Behind the sweeping roller of a floor-cleaning robot, this part must close the gap to the floor and stop grit that the roller flicks backward at about 2.6 m/s. Taking the roller's axis as datum, the floor is 18 mm below it. The flat underside of the guard is 15.5 mm below it, and is free from the mouth's rear edge, 14 mm behind the axis, to 22 mm behind, where the windows of two snap hooks begin. The mouth is 136.4 mm long, between skids whose inner faces are 136.8 mm apart. The roller's strips turn at 19 mm radius. The part is dragged over hard floors and rugs at 0.3 m/s and must not scratch them. Yearly need: 100,000.

The section is the same from end to end, so this is an extrusion in soft TPE, cut to length. At 136.4 mm it covers the whole mouth and clears each skid by 0.2 mm.

A flat foot, 0.8 mm thick, is bonded to the guard's underside from the mouth's edge to 20 mm behind the axis. It fills less than a third of the 2.5 mm under the guard, so it doesn't touch the floor itself. From its front edge the lip runs down to the floor and narrows to 0.7 mm at the tip, thin enough to bend over grit and rug pile. The tip stands 1 mm ahead of the mouth's edge. At floor level it is 13 mm behind the axis, where the roller's circle reaches only √(19² − 18²) = 6 mm, so the strips can't catch it.

The model, in FreeCAD:

```python
"""Scraper lip. A soft lip behind the guard's mouth; it reaches the floor and stops what the roller flicks backward.
It is drawn on end: the roller's axis is the z axis, x runs backward from it and y runs up."""

import FreeCAD as App
import Part
from FreeCAD import Vector

ROLLER_Z = 18
CORE_L = 132.4
GUARD_Z = -15.5
GUARD_MOUTH = 28


def prism(points, z0, z1):
    corners = [Vector(x, y, z0) for x, y in points]
    outline = Part.makePolygon([*corners, corners[0]])
    return Part.Face(outline).extrude(Vector(0, 0, z1 - z0))


edge = GUARD_MOUTH / 2
lip = prism([(edge, GUARD_Z), (edge - 1, -ROLLER_Z), (edge - 0.3, -ROLLER_Z), (edge + 0.8, GUARD_Z - 0.8), (edge + 6, GUARD_Z - 0.8), (edge + 6, GUARD_Z)], -CORE_L / 2 - 2, CORE_L / 2 + 2)

result = lip
Part.show(result)
```
